- A fixed pin on the 1.5 mm painted end wall of a switch box, used in three places: 9,000 a year.
- Two guide a sliding clamp arm outside the wall. The third, inside, stops the handle's drive arm at both ends of its travel.
- Each moving plate is 3 mm thick, has a slot 6.2 mm wide, and must slide freely without lifting off the pin.
- The wall's holes are cut to 4.3 mm, which allows for paint.
- Sideways load at the handle stop: 150 N on an eye 104.5 mm from the pivot, the pin being 33 mm from it. That gives 150 x 104.5 / 33 = 475 N, centred 1.7 mm from the wall.
- The clamp's screw pulls with 583 N, 12.3 mm off the arm's middle, and can lever 583 x 12.3 / 18 = 400 N outward on one pin. Tightened with nothing in the clamp's grip, it also draws the end of the arm's slot against one pin: 583 N sideways, the worst, again centred 1.7 mm from the wall.
- Indoors, greased or dry.

The plates must stay loose while the pin is tight, so I use a shouldered rivet. The shoulder, not the riveting, sets the gap: it is 3.4 mm long for a 3 mm plate, 0.4 mm of play in all. Its 6 mm diameter runs in the 6.2 mm slot, and a 9 mm head overlaps the slot by 1.4 mm on each side.

The 4 mm tail passes through the wall and is set to a 6 mm head, while the shoulder's step bears on the other face.

At the handle stop the tail sees 475 / 12.6 = 38 MPa in shear. If the step gave no support, bending would add 475 x 1.7 / 6.3 = 128 MPa. In the clamp, 400 N on a head puts 400 / 12.6 = 32 MPa of tension in the tail. Against the end of the clamp arm's slot the tail sees the most: 583 / 12.6 = 46 MPa in shear and, if the step gave no support, 583 x 1.7 / 6.3 = 157 MPa in bending, or 189 MPa together with that tension.

At 9,000 a year cold heading forms head and shoulder without waste. C10C is soft enough for the tail to be set after fitting. The rivets are zinc plated.

The model, in build123d:

```python
"""Short rivet."""

from build123d import *

SHEET = 1.5
PLATE = 3  # levers and brackets, bent at one thickness
PLAY = 0.2
PIN_D, PIN_HEAD, PIN_HEAD_H, PIN_TAIL = 6, 9, 2, 4
SINK = 0.25
SHOULDER = PLATE + 2 * PLAY


def revolved(profile):
    """A round piece from its radii and heights, bottom to top."""
    with BuildPart() as part:
        with BuildSketch(Plane.XZ):
            Polygon((0, profile[0][1]), *profile, (0, profile[-1][1]), align=None)
        revolve(axis=Axis.Z)
    return part.part


def steps(z, *sections):
    """The profile of (diameter, length) sections stacked from z."""
    profile = []
    for d, length in sections:
        profile += [(d / 2, z), (d / 2, z + length)]
        z += length
    return profile


def riveted(sections, tail, grip):
    """A pin on its shoulder at z = 0. Its tail is set to a head on sheet, and flush in plate."""
    if grip == SHEET:
        foot = steps(-grip - 1.5, (1.5 * tail, 1.5), (tail, grip))
    else:
        foot = [(tail * (0.5 + SINK), -grip), (tail / 2, tail * SINK - grip), (tail / 2, 0)]
    return revolved(foot + steps(0, *sections))


SHORT_RIVET = [(PIN_D, SHOULDER), (PIN_HEAD, PIN_HEAD_H)], PIN_TAIL, SHEET

result = riveted(*SHORT_RIVET)
```
